Four blades on a turning shaft keep wet concrete moving in a pump hopper and push it inward to the pump's inlets. Each is welded to the leading edge of a 15 mm thick arm. That edge runs from 57 to 160 mm from the shaft's axis and lies 12 mm ahead of it. The blades stand at 45° to their arms, two right-handed and two left-handed. Nothing may sweep beyond 200 mm from the axis, where a fixed plate stands. The drive gives up to 750 N·m, and a jammed stone can put all of it on one blade. The mix is abrasive. With 60 machines a year, 240 blades are needed.

A jammed stone sizes the blade. It presses hardest near the shaft: at the inner end of the side edge, 75 mm from the axis, 750 N·m is 10 kN. The blade stands at 45°, so the stone presses on it with 10 / cos 45° = 14.1 kN. That point is about 62 mm from the arm, so the blade bends with some 0.88 kN·m. The stone is only 10 mm from the blade's inner end, so its load spreads at 45° over some 72 mm of the length at the arm, and 12 mm plate then sees about 510 MPa. S355 yields at 355 MPa, so the blade as drawn yields under the stone even when new. Before it is made, its thickness must go up to 20 mm. That sees about 180 MPa when new and carries the stone until about 5 mm has worn away; the sweep grows by less than 2 mm.

The blade is a flat laser-cut plate, 140 mm wide, reaching from 65 to 170 mm from the axis. The outer corners have a 45 mm radius, which brings the widest sweep down by about 9 mm, to some 175 mm, well inside the 200 mm limit. The inner corners have 10 mm.

The outline is symmetrical about the arm. One shape therefore serves both hands, and only the welding angle changes.

The part in FreeCAD (millimetres):

```python
"""Paddle blade."""

import FreeCAD as App
import Part
from FreeCAD import Vector

BLADE = (65, 170)
BLADE_W = 140
BLADE_T = 12


def upright_edges(shape, x):
    """The vertical edges at x."""
    return [e for e in shape.Edges
            if abs(e.CenterOfMass.x - x) < 1e-6 and abs(e.CenterOfMass.z - BLADE_T / 2) < 1e-6]


blade = Part.makeBox(BLADE[1] - BLADE[0], BLADE_W, BLADE_T, Vector(BLADE[0], -BLADE_W / 2, 0))
blade = blade.makeFillet(10, upright_edges(blade, BLADE[0]))
blade = blade.makeFillet(45, upright_edges(blade, BLADE[1]))

result = blade
Part.show(result)
```
